- Connects the piston of a small oil damper to its lower eye.
- Datum: top face of the lower eye; up is positive.
- Eye: acetal, tapped M3, 9 mm deep.
- Piston: 2 mm thick with a 3.1 mm hole, its underside at 34.6; it must not shift along the rod either way.
- Guide: 3.1 mm bore, 7.4 mm long, with two 3 × 1.5 O-rings below it.
- Stroke 20 mm. At full bump the cylinder's ceiling comes within 2.9 mm of the piston's top.
- In full droop whatever holds the piston from below lands on the cylinder's floor and carries the hanging wheel.
- The spring's force does not pass through this part, except in full droop, where the 4.2 N or less that is left in it pulls on the rod too.
- Oil inside, grit and damp outside.
- Eighty a year.

The seals decide the surface, so I start from bright 303 bar at 3 mm and leave the sliding length untouched. It resists rust where grit and damp reach it, and it threads easily.

The lower end has 8 mm of M3 thread, which the 9 mm tapping takes in full. At the top, two grooves of 2.3 mm diameter hold a clip on each side of the piston. Their outer walls are 3.2 mm apart: 2 mm of piston and two clips of 0.6. So the piston is held both ways without a thread or a nut, and the lower clip serves as the droop stop.

Height above the piston is short. The rod ends 1.8 mm over it, enough metal to back the upper clip, and still clears the ceiling by 1.1 mm at full bump. Overall length is 46.4 mm.

The model, in FreeCAD:

```python
"""Shock rod. z points up; z = 0 lies 20 mm below the top face of the lower eye, which is the brief's datum."""

import FreeCAD as App
import Part
from FreeCAD import Vector

EDGE = 0.4  # chamfer of the rod's two ends
CLIP_GROOVE = 2.3
CLIP_WIDTH = 0.7
CLIP_THICK = 0.6
SHOCK_LENGTH, SHOCK_BUMP, SHOCK_DROOP = 83, 15, 5
ROD_D = 3
SHOCK_FLOOR = -34
SHOCK_NOSE = -48
EYE_TOP = SHOCK_LENGTH - SHOCK_BUMP + SHOCK_NOSE
ROD_THREAD = 8
PISTON_THICK = 2
ROD_FOOT = EYE_TOP - ROD_THREAD
PISTON_Z = SHOCK_LENGTH + SHOCK_DROOP + SHOCK_FLOOR + CLIP_THICK

ROD_GROOVES = (PISTON_Z - CLIP_THICK, PISTON_Z + PISTON_THICK)
ROD_TOP = ROD_GROOVES[1] + 1.8

rod = Part.makeCylinder(ROD_D / 2, ROD_TOP - ROD_FOOT, Vector(0, 0, ROD_FOOT))
rod = rod.makeChamfer(EDGE, [e for e in rod.Edges if isinstance(e.Curve, Part.Circle)])

for z in (ROD_GROOVES[0], ROD_GROOVES[1] - 0.1):
    groove = Part.makeCylinder(ROD_D / 2 + 1, CLIP_WIDTH, Vector(0, 0, z))
    core = Part.makeCylinder(CLIP_GROOVE / 2, CLIP_WIDTH + 2, Vector(0, 0, z - 1))
    rod = rod.cut(groove.cut(core))

result = rod
Part.show(result)
```
